An upright at the robot's left carries the roof frame, one edge of the electrical plate and part of the side panel. Heights are measured from the top of the lower rail on which it stands.

- Lower and top rails are square steel tubes, 25.4 mm wide. The gap between them is 433.2 mm.
- The side panel lies flat on the outer face. Its M4 screws are on the centreline at 27.6, 203.6 and 379.6.
- The electrical plate lies flat on the front face, with M5 screws on the centreline at 51.6 and 321.6. It weighs about 12 kg with its units, half of it on this side.
- Screws are removed for service, and there is no access behind them.
- The frame is welded and varies by a millimetre or so. 60 a year.

Matching the rails, I use 25.4 mm square tube with a 2.1 mm wall, sawn square to 433.2 mm and welded between them. The plate's load of about 60 N is trivial for this section, and so is the roof frame's: even 500 N would put less than 3 N/mm² on its 189 mm² of steel. What matters is where the threads end up.

A 2.1 mm wall is too thin for a durable M4 or M5 thread, and a nut can't be held inside. Rivet nuts solve both. Their seats are countersunk by 0.5 mm so that the heads lie flush and the panel and plate sit flat on the tube. Both also cross the weld at the lower rail, and the panel crosses the one at the top rail too, so all welds on the outer and front faces are ground flush.

The M4 nuts reach 10 mm into the tube and the M5 nuts 12 mm, from adjacent faces. At one height they would meet inside; here the nearest pair is 24 mm apart.

Holes drilled in the loose tube would inherit every error of the weldment. They are therefore spotted through the panel and the plate once the frame is welded, then drilled and countersunk.

The part in CadQuery (millimetres):

```python
"""Front post left. z = 0 is the floor, so the top of the lower rail is at 248.4. The outer face looks to +x, the front face to -y."""

import cadquery as cq

BRACKET = 3.04
TUBE, TUBE_WALL = 25.4, 2.1
RIVET_NUT, RIVET_SINK = {4: (6, 10), 5: (7, 12)}, 0.5  # hole and length by thread, and the depth of the flush head
ROOF = 710
DECK_TOP = 223
POST_SCREWS = (276, 452, 628)
RAIL_TOP, FRAME_TOP = DECK_TOP + TUBE, ROOF - BRACKET
PANEL_BOLTS = (300, 570)


def tube(start, end):
    """Square tube along z."""
    base = cq.Workplane("XY", origin=(0, 0, start))
    inside = TUBE - 2 * TUBE_WALL
    bore = base.rect(inside, inside).extrude(end - start).edges("|Z").fillet(3 - TUBE_WALL)
    return base.rect(TUBE, TUBE).extrude(end - start).edges("|Z").fillet(3).cut(bore)


def rivet_seats(body, d, wall, spots):
    """Seats for rivet nuts of thread d, sunk into the wall at the (across, along) spots."""
    hole = RIVET_NUT[d][0]
    return (
        body.copyWorkplane(wall)
        .pushPoints(spots)
        .cskHole(hole, hole + 2 * RIVET_SINK, 90, depth=TUBE_WALL + 1)
    )


outer = cq.Workplane("YZ", origin=(TUBE / 2, 0, 0))
front = cq.Workplane("XZ", origin=(0, -TUBE / 2, 0))

result = tube(RAIL_TOP, FRAME_TOP - TUBE)
result = rivet_seats(result, 4, outer, [(0, z) for z in POST_SCREWS])
result = rivet_seats(result, 5, front, [(0, z) for z in PANEL_BOLTS])
```
